- A hair bow for the head of a friendly waiter robot, to be seen across a dining room.
- It sits on a painted ball of 286 mm diameter and should lie close to it everywhere.
- Two 2.9 mm tapping screws hold it from inside the ball, 24 mm apart and level, either side of the bow's middle. They reach about 9 mm beyond the ball's surface.
- Room on the ball: 150 × 80 mm.
- Children will pull and push at it, with up to 100 N; no sharp edges.
- Painted blue to match the ball. Indoors, wiped with a damp cloth. 150 a year.

At 150 a year a mould for an ornament is hard to recover, and the shape curves in every direction, so I print it. Resin gives a smooth surface that needs little sanding before paint.

The underside is a sphere of 143 mm radius, so the bow sits on the ball without a gap and a push goes straight into it. Two wings spread to about 134 × 66 mm and stand 14 mm off the ball, thick enough not to snap when pulled. Their lobes are rounded to 14 mm, and the outer edges to 5.

The knot, an oval of 68 × 42 mm, rises to 20 mm. Both screws enter it, where there is most material. Their pilot holes are 2.3 mm wide and 11.5 deep, so the tips do not reach the bottom and the outside stays unbroken.

The part in CadQuery (millimetres):

```python
"""Bow. The origin is the middle of the ball (HELMET_R is its radius); z runs out through the knot, and x is level."""

import cadquery as cq

PILOT = 2.3  # for 2.9 tapping screws
HELMET_R = 143
BOW_SPAN = 140
BOW_H = 72
BOW_T = 14
BOW_LOBE = 14
BOW_KNOT = (68, 42, 20)
BOW_SCREWS = 24

knot = (
    cq.Workplane("XY", origin=(0, 0, HELMET_R - 10))
    .ellipse(BOW_KNOT[0] / 2, BOW_KNOT[1] / 2)
    .extrude(40)
    .intersect(cq.Workplane("XZ").sphere(HELMET_R + BOW_KNOT[2]))
    .faces("%SPHERE")
    .edges()
    .fillet(9)
)

end, root = BOW_SPAN / 2, BOW_KNOT[1] / 4
wings = (
    cq.Sketch()
    .polygon(
        [
            (0, -root),
            (end + 3, -BOW_H / 2 - 7),
            (end - 7, 0),
            (end + 3, BOW_H / 2 + 7),
            (0, root),
            (-end - 3, BOW_H / 2 + 7),
            (-end + 7, 0),
            (-end - 3, -BOW_H / 2 - 7),
            (0, -root),
        ]
    )
    .vertices()
    .fillet(BOW_LOBE)
    .reset()
)
bow = (
    cq.Workplane("XY", origin=(0, 0, HELMET_R - 40))
    .placeSketch(wings)
    .extrude(60)
    .intersect(cq.Workplane("XZ").sphere(HELMET_R + BOW_T))
    .faces("%SPHERE")
    .edges()
    .fillet(5)
    .union(knot)
    .cut(cq.Workplane("XZ").sphere(HELMET_R))
)
screws = (
    cq.Workplane("XY", origin=(0, 0, HELMET_R))
    .pushPoints([(-BOW_SCREWS / 2, 0), (BOW_SCREWS / 2, 0)])
    .circle(PILOT / 2)
    .extrude(22 / 2, both=True)
)

result = bow.cut(screws)
```
